In the shoulder of a robot arm, the floor of the fork has an opening through which a fitter reaches eight bolts. Design the lid. The opening is 100 mm across, with eight scallops that reach out to a radius of 56 mm, the first at 22.5° and then every 45°.

Round it lies a machined recess, 122 mm across and 3.8 mm below the fork's floor. A gasket takes up 0.8 mm of that depth. Four M3 threads sit at 0°, 90°, 180° and 270° on a radius of 56 mm. The lid is in plain sight, gets coolant and swarf, and carries nothing heavier than a hand. Swarf shouldn't find a step to collect on. 400 a year.

With 0.8 mm gone to the gasket, 3 mm of the recess is left, so a 3 mm sheet ends flush with the floor. I take 5052 aluminium, laser-cut and painted: it stands coolant, and a flat disc needs no tool.

The disc is 121 mm across, which leaves 0.5 mm all round in the recess for paint and placing. Its edge is at radius 60.5, so 4.5 mm of it still bears on the gasket outside the deepest scallop.

Four 3.4 mm holes at radius 56 match the threads. They lie between scallops, where the seat is widest, and keep 2.8 mm of metal to the rim. The disc has no other features. It is the same every quarter turn and on both faces before painting, so it can't be fitted wrongly. The low screw heads are all that stands above the floor.

The model, in build123d:

```python
"""Saddle plate."""

from collections import namedtuple
from build123d import *

Z = Vector(0, 0, 1)
RIGHT, LEFT = -1, 1
BOTH = (RIGHT, LEFT)
STOCK = 2
LEAD_IN = 0.5
PITCH = {2.5: 0.45, 3: 0.5, 4: 0.7, 5: 0.8, 6: 1, 10: 1}
TAP_DRILL = {2.5: 2.05, 3: 2.5, 4: 3.3, 5: 4.2, 6: 5, 10: 9}
CLEAR = {2.5: 2.9, 3: 3.4, 4: 4.5, 5: 5.5, 6: 6.6}
SADDLE_PLATE_D = 121
SADDLE_PLATE_T = 3
SADDLE_SCREWS = [(s * x, s * y) for x, y in ((56, 0), (0, 56)) for s in BOTH]


def places(plane, points):
    return [plane.location * Pos(u, v) for u, v in points]


def slot_along(start, end, width):
    with BuildSketch() as sketch:
        SlotCenterPoint((start + end) / 2, end, width)
    return sketch.face()


def extruded(face, amount, way=None):
    with BuildPart() as part:
        extrude(face, amount, dir=way)
    return part.part


def rod(plane, d, low, high):
    return Solid.make_cylinder(d / 2, high - low, plane.offset(low))


def block(x, y, z):
    (x0, x1), (y0, y1), (z0, z1) = sorted(x), sorted(y), sorted(z)
    return Solid.make_box(x1 - x0, y1 - y0, z1 - z0, Plane((x0, y0, z0)))


def revolved(profile):
    """The solid of a profile of (radius, z) about Z."""
    with BuildPart() as part:
        with BuildSketch(Plane.XZ):
            Polygon(*profile, align=None)
        revolve(axis=Axis.Z)
    return part.part


Facing = namedtuple("Facing", "name plane size")
Pocket = namedtuple("Pocket", "name plane outline height")
Seat = namedtuple("Seat", "name plane d depth cored fit", defaults=(0, False))
Spigot = namedtuple("Spigot", "name plane d depth outer_d")
BackSeat = namedtuple("BackSeat", "name plane d depth hole")
Notches = namedtuple("Notches", "name plane spans d height")
Slit = namedtuple("Slit", Notches._fields)
Slot = namedtuple("Slot", "name plane outline height")
Holes = namedtuple("Holes", "name plane points d depth kind", defaults=("drilled",))  # or spotfaced, reamed, tapped, tapped through


def cutters(cut):
    """The solids that a feature takes away."""
    plane = cut.plane
    if isinstance(cut, Facing):
        return [plane * block((-cut.size[0] / 2, cut.size[0] / 2), (-cut.size[1] / 2, cut.size[1] / 2), (0, STOCK + 2))]
    if isinstance(cut, (Pocket, Slot)):
        return [extruded(plane * cut.outline, cut.height, plane.z_dir)]
    if isinstance(cut, (Notches, Slit)):
        return [extruded(plane * slot_along(*span, cut.d), cut.height, plane.z_dir) for span in cut.spans]
    r, floor = cut.d / 2, -cut.depth
    if isinstance(cut, Seat):
        mouth = [(r, -LEAD_IN), (r + LEAD_IN, 0)] if cut.fit else [(r, 0)]
        return [plane * revolved([(0, floor), (r, floor), *mouth, (0, 0)])]
    if isinstance(cut, Spigot):
        return [plane * revolved([(r, floor), (cut.outer_d / 2, floor), (cut.outer_d / 2, 0), (r - LEAD_IN, 0), (r, -LEAD_IN)])]
    if isinstance(cut, BackSeat):
        return [rod(plane, cut.d, floor - STOCK - 2, floor)]
    bottom = [(0, floor)]
    if cut.kind in ("tapped", "reamed"):
        pilot, extra = (TAP_DRILL[cut.d] / 2, 2 * PITCH[cut.d]) if cut.kind == "tapped" else (r - 0.1, 1)
        bottom = [(0, floor - extra - 0.6 * pilot), (pilot, floor - extra), (pilot, floor)]
    hole = revolved([*bottom, (r, floor), (r, 1), (0, 1)])
    return [place * hole for place in places(plane, cut.points)]


def machine(cuts):
    """Takes the features away from the part being built: faces and seats one by one, then all holes."""
    for cut in cuts:
        if not isinstance(cut, Holes) or cut.kind == "spotfaced":
            add(cutters(cut), mode=Mode.SUBTRACT, clean=False)
    add([hole for cut in cuts if isinstance(cut, Holes) and cut.kind != "spotfaced" for hole in cutters(cut)], mode=Mode.SUBTRACT, clean=False)


def pierced(outline, *holes):
    """A blank with round holes, given as (diameter, centres)."""
    with BuildSketch() as sketch:
        add(outline)
        for d, points in holes:
            with Locations(*points):
                Circle(d / 2, mode=Mode.SUBTRACT)
    return sketch.face()


def disc(d):
    return Face(Wire.make_circle(d / 2))


blank = pierced(disc(SADDLE_PLATE_D), (CLEAR[3], SADDLE_SCREWS))
thickness = SADDLE_PLATE_T
cuts = ()

with BuildPart() as part:
    extrude(blank, thickness, dir=Z)
    if cuts:
        machine(cuts)

result = part.part
```
